This part carries a cutting torch up and down through 100 mm and is driven by a pinion of 18 teeth, module 1 and 20 degrees, whose level axis passes 18 mm from the part's own. Measured from the pinion's axis, two bronze bushes of 20 mm bore guide it, from 10 to 25 mm below and from 48 to 63 mm above. An arm 28 mm high grips it by a 20 mm bore; the arm's middle travels from 143 to 43 mm below the pinion's axis. The torch and its hoses hang 18 N on that arm, 82 mm to the side, and the pinion pushes with up to 150 N. A guide rod of 12 mm, gripped by the same arm 40 mm from the part's axis, slides in a bush of its own and keeps the torch from swinging round the part. It works greased, but in dust near a flame. We need 300 a year.

A round bar with teeth cut into it is slide and rack in one, and needs no rack screwed on. I turn it from C45, 270 mm long and 19.95 mm in diameter, which leaves 0.05 mm of play in the bushes.

The pitch line lies 9 mm from the bar's axis, to match the pinion at 18 mm. There the teeth are 8.6 mm wide, and 150 N gives only 150 / (8.6 × 1 × 0.32) ≈ 55 MPa. The 38 tooth gaps span 116 mm, so about 8 mm of teeth are left at each end of the stroke. The arm grips plain bar below the teeth.

At the lowest position the top still stands 30 mm above the upper bush. Cutting teeth along one side releases stress and bends a bar, so it is turned with stock left and ground straight afterwards. Both ends have a 1 mm chamfer to enter the bushes, and the bar is blackened.

The part in FreeCAD (millimetres):

```python
"""Lift bar. Z points up and the teeth face +Y, towards the pinion; z = 0 is level with the pinion's axis when the arm's middle is 113 mm below it."""

import FreeCAD as App
import Part
from FreeCAD import Vector
from math import pi, radians, tan

MODULE = 1
PRESSURE_ANGLE = 20
PITCH = pi * MODULE
BAR_D, BAR_BELOW, BAR_ABOVE, BAR_GAPS = 20, 147, 123, range(-25, 13)
BAR_PLAY = 0.05


def tooth_gap(middle, line):
    """Corners (along, across) of one gap of a rack whose pitch line lies at line."""
    flank = tan(radians(PRESSURE_ANGLE))
    return [(middle + side * (PITCH / 4 + rise * flank), line + rise) for side, rise in ((-1, MODULE), (-1, -1.25 * MODULE), (1, -1.25 * MODULE), (1, MODULE))]


bar = Part.makeCylinder((BAR_D - BAR_PLAY) / 2, BAR_BELOW + BAR_ABOVE, Vector(0, 0, -BAR_BELOW))
bar = bar.makeChamfer(1, [e for e in bar.Edges if isinstance(e.Curve, Part.Circle)])

gaps = []
for k in BAR_GAPS:
    corners = [Vector(-BAR_D / 2, y, z) for z, y in tooth_gap(k * PITCH, BAR_D / 2 - MODULE)]
    profile = Part.Face(Part.makePolygon(corners + corners[:1]))
    gaps.append(profile.extrude(Vector(BAR_D, 0, 0)))

result = bar.cut(gaps)
Part.show(result)
```
